- One wheel of a turn counter behind a motor: it must come back to the same angle every nine turns of the shaft. z is from the motor's mounting face.
- Driving gear: acetal, 21 teeth, module 0.45, 20°, on the shaft, 10.8 mm away; teeth from z 84.9 to 87.6.
- Pivot: fixed pin 1.5 mm across, rising from a boss that ends at z 85.15. Its head, 2.6 across, spans z 88.3 to 89.0 and keeps the gear on.
- Magnet: ring 4 × 2 mm, glued in, its face at z 91.5 under a sensor.
- Up to 2,800 r/min, no load but friction; light grease.
- Reading error allowed: 20°.
- 5,000 a year.

At 10.8 mm centres, 27 teeth fit against 21. The wheel turns 7/9 of a turn for each of the shaft's, so it repeats after nine. It carries no load, so it is moulded, in PA6, which runs well against acetal.

The teeth are 1.8 mm wide, from z 85.3, and stay inside the driver's width even as the gear floats 0.15 mm up or down. Each tooth is thinned by 0.05 mm so that the mesh can't bind. With the same on the driver, that is 0.1 mm at 6.1 mm radius, about 1°, small against 20°.

A 6 mm hub lifts the magnet to its sensor. From the top it has a 4.1 mm socket, 2 mm deep, then a 3 mm room for the pin's head, then the 1.7 mm bore. The head stays at least 0.35 mm below the magnet, even with the gear at its lowest, so they never rub, and the step under the head keeps the gear on its pin.

The model, in build123d:

```python
"""Fourth gear."""

from math import acos, cos, degrees, pi, radians, sin, tan
from build123d import *

DRAFT = 1
GLUE = 0.1
PRESSURE_ANGLE = 20
COUNT_MODULE, COUNT_BACKLASH, COUNT_TEETH = 0.45, 0.05, {1: 21, 2: 25, 3: 24, 4: 27}
COUNT_Z, COUNT_WIDTH, COUNT_HUB_D, MAGNET_FACE = 85.3, 1.8, 6, 91.5
COUNT_MAGNET_D, COUNT_MAGNET_THICK = 4, 2
PIVOT_D = 1.5
PIVOT_HEAD = 2.6
PIVOT_NECK = 88.3
PIVOT_PLAY = 0.2
END_PLAY = 0.15


def polar(r, angle, about=(0, 0)):
    return about[0] + r * cos(radians(angle)), about[1] + r * sin(radians(angle))


def tip_diameter(module, teeth, shift=0):
    return module * (teeth + 2 + 2 * shift)


def level(z):
    return Plane.XY.offset(z)


def on_top(z, points=((0, 0),)):
    """Places on a face that looks toward +z."""
    return Locations(*[(x, y, z) for x, y in points])


def tooth_gap(module, teeth, shift=0, backlash=0):
    """The gap between two involute teeth, on +x."""
    alpha, pitch_r = radians(PRESSURE_ANGLE), module * teeth / 2
    base, root, tip = pitch_r * cos(alpha), pitch_r + module * (shift - 1.25), pitch_r + module * (shift + 1)

    def flank(r, side):
        roll = acos(min(base / r, 1))
        half_tooth = (pi / 2 + 2 * shift * tan(alpha) - backlash / module) / teeth + tan(alpha) - alpha - tan(roll) + roll
        return polar(r, side * degrees(pi / teeth - half_tooth))

    foot = max(base, root)
    with BuildSketch() as gap:
        with BuildLine():
            for side in (1, -1):
                ThreePointArc(flank(foot, side), flank((foot + tip) / 2, side), flank(tip, side))
                if root < foot:
                    Line(flank(root, side), flank(foot, side))
            Line(flank(root, 1), flank(root, -1))
            Polyline(flank(tip, 1), (tip + module, 0), flank(tip, -1))
        make_face()
    return gap.sketch


def gear_outline(module, teeth, shift=0, backlash=0):
    gap = tooth_gap(module, teeth, shift, backlash)
    with BuildSketch() as outline:
        Circle(tip_diameter(module, teeth, shift) / 2)
        with PolarLocations(0, teeth):
            add(gap, mode=Mode.SUBTRACT)
    return outline.sketch


gear = 4

teeth = COUNT_Z + COUNT_WIDTH
with BuildPart() as part:
    extrude(level(COUNT_Z) * gear_outline(COUNT_MODULE, COUNT_TEETH[gear], backlash=COUNT_BACKLASH), COUNT_WIDTH)
    with BuildSketch(level(teeth)):
        Circle(COUNT_HUB_D / 2)
    extrude(amount=MAGNET_FACE - teeth, taper=DRAFT)
    # socket of the magnet, over the room for the pivot's head
    with on_top(MAGNET_FACE):
        Hole((COUNT_MAGNET_D + GLUE) / 2, COUNT_MAGNET_THICK)
        CounterBoreHole((PIVOT_D + PIVOT_PLAY) / 2, PIVOT_HEAD / 2 + PIVOT_PLAY, MAGNET_FACE - PIVOT_NECK + END_PLAY)

result = part.part
```
